A torque transducer and the bearing carrier in front of it share one support on a drive's base plate. The belt's side pull has to go into the base without loading the transducer. Datum: the base plate's surface, under the shaft axis.

- Shaft axis: 110 mm up.
- Transducer: axis 65 mm above its foot; foot 104 mm wide, 60 mm long and 10 mm thick, with four M6 holes on 86 x 44 mm. The same bolts reach M6 threads in the base.
- Bearing carrier on the front face: M8 screws at x = ±26 mm, 11 and 34 mm up; 8 mm dowels at x = ±10 mm, 22.5 mm up.
- Belt pull with tension: 1,000 N sideways at axis height, 58 mm ahead of the front face.
- Two a year.

The height follows from the neighbours: 110 less 65 leaves 45 mm. Two pillars would carry the transducer, but the belt's pull argues for a solid block. It acts 87.5 mm above the carrier's dowels and twists the joint with 88 N·m. If the dowels alone took that, 20 mm apart, each would carry 4.4 kN, or 87 MPa in an 8 mm pin. The four M8 screws clamp the joint as well.

So it is one piece of C45, 104 x 60 x 45 mm, the size of the transducer's foot, milled all round and blackened. Four 6.6 mm holes let the M6 bolts pass through foot and block into the base. Their play lets the transducer be lined up before tightening.

The front threads are 19 mm deep and keep clear of those bolts. The dowel holes are reamed in one set-up to a position of 0.02 mm, because the carrier is reamed separately.

CAD program (build123d, mm):

```python
"""Transducer block."""

from build123d import *

UP = (0, 0, 1)
FRONT = (0, -1, 0)
BOTH = (-1, 1)
CUT = Mode.SUBTRACT
PITCH = {4: 0.7, 5: 0.8, 6: 1, 8: 1.25, 10: 1.5, 16: 2}
CLEAR = {4: 4.5, 5: 5.5, 6: 6.6, 8: 9, 10: 11, 16: 17}
DOWEL_D = 8
DOWEL_SEAT = 13
TUBE = 50
TOP_Z = 685
STAND_TOP = TOP_Z + TUBE / 2
PAD_T = 25
TABLE_T = 25
TABLE_Z = STAND_TOP + PAD_T + TABLE_T
GUIDE_H = 30
PLATE_T = 20
CROSS_BED_H = 15
FEED_BED_H = 25
CROSS_Z = TABLE_Z + CROSS_BED_H + GUIDE_H + PLATE_T
FEED_Z = CROSS_Z + FEED_BED_H + GUIDE_H + PLATE_T
AXIS_Z = 1025
BASE_T = 15
STAND_BLOCK_W = 104
STAND_BLOCK_D = 60
STAND_BLOCK_H = 45
TRANSDUCER_BOLTS = (86, 44)
CARRIER_BOLTS = (52, 23)
CARRIER_DOWEL_X = 10
BASE_Z = FEED_Z + BASE_T


def toward(point, out, across=None):
    """A place at point whose z axis points along out."""
    return Plane(origin=point, x_dir=across, z_dir=out).location


def block(x0, x1, y0, y1, z0, z1, r=0, mode=Mode.ADD):
    """A block between limits; r rounds its upright edges."""
    with BuildSketch(Plane.XY.offset(z0)) as outline:
        with Locations(((x0 + x1) / 2, (y0 + y1) / 2)):
            RectangleRounded(x1 - x0, y1 - y0, r) if r else Rectangle(x1 - x0, y1 - y0)
    extrude(outline.sketch, z1 - z0, mode=mode)


def slab(w, d, z0, z1, r=0, mode=Mode.ADD):
    block(-w / 2, w / 2, -d / 2, d / 2, z0, z1, r, mode)


def boss(points, out, d, length, mode=Mode.ADD):
    with Locations(*[toward(p, out) for p in points]):
        Cylinder(d / 2, length, align=(Align.CENTER, Align.CENTER, Align.MIN), mode=mode)


def drill(points, out, d, depth):
    """Holes into the face that looks along out."""
    boss(points, -Vector(out), d, depth, CUT)


def tap(points, out, d, depth, pitch=None):
    """Blind threads, with the core hole four pitches deeper."""
    pitch = pitch or PITCH[d]
    drill(points, out, d, depth)
    drill(points, out, d - pitch, depth + 4 * pitch)


def dowel_seat(points, out):
    drill(points, out, DOWEL_D, DOWEL_SEAT)
    drill(points, out, DOWEL_D - 0.2, DOWEL_SEAT + 2)


def at_z(points, z):
    return [(x, y, z) for x, y in points]


def grid(w, d, x=0, y=0):
    return [(x + i * w / 2, y + j * d / 2) for i in BOTH for j in BOTH]


CARRIER_DROP = AXIS_Z - BASE_Z - STAND_BLOCK_H / 2
CARRIER_SCREWS, CARRIER_DOWELS = grid(*CARRIER_BOLTS, 0, CARRIER_DROP), [(s * CARRIER_DOWEL_X, CARRIER_DROP) for s in BOTH]

front, axis = -STAND_BLOCK_D / 2, AXIS_Z - BASE_Z
with BuildPart() as part:
    slab(STAND_BLOCK_W, STAND_BLOCK_D, 0, STAND_BLOCK_H)
    drill(at_z(grid(*TRANSDUCER_BOLTS), STAND_BLOCK_H), UP, CLEAR[6], STAND_BLOCK_H)
    tap([(x, front, axis - drop) for x, drop in CARRIER_SCREWS], FRONT, 8, 19)
    dowel_seat([(x, front, axis - drop) for x, drop in CARRIER_DOWELS], FRONT)

result = part.part
```
